On a seed-sowing drone, coated rice slides down a straight duct at 45° and must turn downward into a launcher, which hangs from this part. With x outward and z up from the duct's pivot, the duct is 36 × 30 mm outside with 2 mm walls, its axis starts down the slope at (−8, −62) and it ends 118 mm along; on its upper side an 8 mm thick lug has an M4 hole 95 mm along and 28 mm off the axis. The launcher's neck is a 34 × 30 mm block centred on x = 104, top at z = −191, with 16 mm free to grip, screw points on both broad sides at x = 90.5 and 117.5, z = −199, and a mouth 22 mm square. The launcher weighs about 0.5 kg, its cables run along the duct's underside, mud splashes up, and 200 are needed a year.

The turn has to pass seed without a ledge and come apart for clearing. Both ends are therefore sockets.

The upper one slips 30 mm over the duct. Two cheeks straddle the duct's lug, and one M4 bolt holds the joint, so the elbow comes off once that and the cable ties are undone. The slot between the cheeks is 8.4 mm wide, which gives the lug 0.2 mm of play a side. Sintered faces vary by a few tenths, so in a slot of the lug's own 8 mm the elbow might jam or not go on at all. The lower socket takes the neck, 16 mm deep with 0.25 mm of play a side, and four screws.

Inside, the way keeps the duct's 32 × 26 mm through the bend. It then closes to 20 mm square over the last 7 mm. As the launcher's mouth is 22 mm, seed meets a step outward and not an edge.

Round the duct the walls are 2 mm at the sides and 3.8 mm above and below, and a cable-tie eye stands under the slope. Each side wall also has a shallow flute. A bent hollow with sockets at an angle would need a costly mould, so it is sintered in PA12.

The model, in CadQuery:

```python
"""Chute elbow."""

import math
import cadquery as cq

WALL = 2  # sintered side walls
CLEAR = {3: 3.4, 4: 4.5, 5: 5.5, 6: 6.6}  # clearance holes by screw size
FAR = 1000
CHUTE_X = -8
CHUTE_KNEE = -62
CHUTE_SLOPE = 45
CHUTE_W = 36
CHUTE_DEPTH = 30
TIP_X = 104
SLEEVE_FROM = 88
CHUTE_END = 118
SLEEVE_W = 44
SLEEVE_BOLT = (95, 28)
LOOM_EYES = (72, 128)
LOOM_EYE = (10, 6.5, 5)
ELBOW_FLUTE = ((100, 156), (9, 17), 0.8)
LAUNCH_Z = -247
NECK_Z = (40, 56)
NECK_PLAY = 0.25
COLUMN = (34, 30)
NECK_SCREWS = [(x, 48) for x in (-13.5, 13.5)]
TYRE_W = 20
SEED_WAY = TYRE_W  # the square outlet, as wide as the tyres of the launcher's wheels
FORE = (0, -1, 0)


def sin(degrees):
    return math.sin(math.radians(degrees))


def cos(degrees):
    return math.cos(math.radians(degrees))


def about(middle, size):
    return middle - size / 2, middle + size / 2


SIDES = (-1, 1)
SLOPE = cq.Plane((CHUTE_X, 0, CHUTE_KNEE), (cos(CHUTE_SLOPE), 0, -sin(CHUTE_SLOPE)), FORE)  # x runs down the slope, y off its back
ELBOW_Z = CHUTE_KNEE - (TIP_X - CHUTE_X) * sin(CHUTE_SLOPE) / cos(CHUTE_SLOPE)


def on_slope(along, off=0):
    x, _, z = SLOPE.toWorldCoords((along, off, 0)).toTuple()
    return round(x, 3), round(z, 3)


def slab(x, y, reach, radius=0, offset=0):
    """A plate over the ranges x and y of the slope, reaching equally to both sides."""
    plate = (
        cq.Workplane(SLOPE)
        .workplane(offset=offset)
        .polyline([(x[0], y[0]), (x[1], y[0]), (x[1], y[1]), (x[0], y[1])])
        .close()
        .extrude(reach, both=True)
    )
    return plate.edges("|Y").fillet(radius) if radius else plate


def block(x, y, z):
    """A box over three ranges."""
    return cq.Workplane("XY").box(x[1] - x[0], y[1] - y[0], z[1] - z[0], centered=False).translate((x[0], y[0], z[0]))


def duct(points, width, radius, reach):
    """A duct along a line in x and z with one bend."""
    a, b, c = (cq.Vector(x, 0, z) for x, z in points)
    first, last = (cq.Vector(-v.z, 0, v.x).normalized() * (width / 2) for v in (b - a, c - b))
    mitre = (first + last) * (1 / (1 + first.normalized().dot(last.normalized())))
    corners = [a + first, b + mitre, c + last, c - last, b - mitre, a - first]
    body = cq.Workplane("XZ").polyline([(p.x, p.z) for p in corners]).close().extrude(reach, both=True)
    for side in SIDES:
        bend = b + mitre * side
        body = body.edges("|Y").edges(cq.selectors.NearestToPointSelector(bend.toTuple())).fillet(radius)
    return body


foot, seat, half = LAUNCH_Z + NECK_Z[0], LAUNCH_Z + NECK_Z[1], CHUTE_DEPTH / 2 + NECK_PLAY

part = duct([on_slope(SLEEVE_FROM), (TIP_X, ELBOW_Z), (TIP_X, seat - 2)], SLEEVE_W, 16, half + WALL)
part = part.union(block(about(TIP_X, COLUMN[0] + 7), about(0, 2 * (half + WALL)), (foot, seat)))
part = part.union(slab((SLEEVE_FROM, SLEEVE_BOLT[0] + 7), (0, SLEEVE_BOLT[1] + 6), 9, 4))

# a lug for a cable tie under the duct
length, height, thickness = LOOM_EYE
edge = -SLEEVE_W / 2
part = part.union(slab(about(LOOM_EYES[1], length), (edge - height, edge + 1), thickness / 2, 1))
part = part.cut(slab(about(LOOM_EYES[1], length - 5), (edge - height + 2, edge - 2), thickness / 2))

for side in SIDES:  # a flute in each side wall
    part = part.cut(slab(*ELBOW_FLUTE, radius=3, offset=side * (half + WALL)))
part = part.cut(slab((0, SLEEVE_BOLT[0] + 7), (0, FAR), 4.2))  # the duct's lug, 8 thick, has 0.2 of play a side
part = part.cut(cq.Workplane(SLOPE).pushPoints([SLEEVE_BOLT]).circle(CLEAR[4] / 2).extrude(9, both=True))
part = part.cut(slab((0, CHUTE_END + 0.3), about(0, CHUTE_W + 0.4), half))
part = part.cut(
    duct([on_slope(SLEEVE_FROM), (TIP_X, ELBOW_Z), (TIP_X, seat + 7)], CHUTE_W - 2 * WALL, 4, CHUTE_DEPTH / 2 - WALL)
)
part = part.cut(
    cq.Workplane("XY", origin=(TIP_X, 0, seat))
    .rect(SEED_WAY, SEED_WAY)
    .workplane(offset=7)
    .rect(CHUTE_W - 2 * WALL, CHUTE_DEPTH - 2 * WALL)
    .loft()
)
part = part.cut(block(about(TIP_X, COLUMN[0] + 2 * NECK_PLAY), about(0, COLUMN[1] + 2 * NECK_PLAY), (foot, seat)))
part = part.cut(
    cq.Workplane("XZ", origin=(TIP_X, 0, LAUNCH_Z))
    .pushPoints(NECK_SCREWS)
    .circle(CLEAR[3] / 2)
    .extrude(FAR / 2, both=True)
)

result = part
```
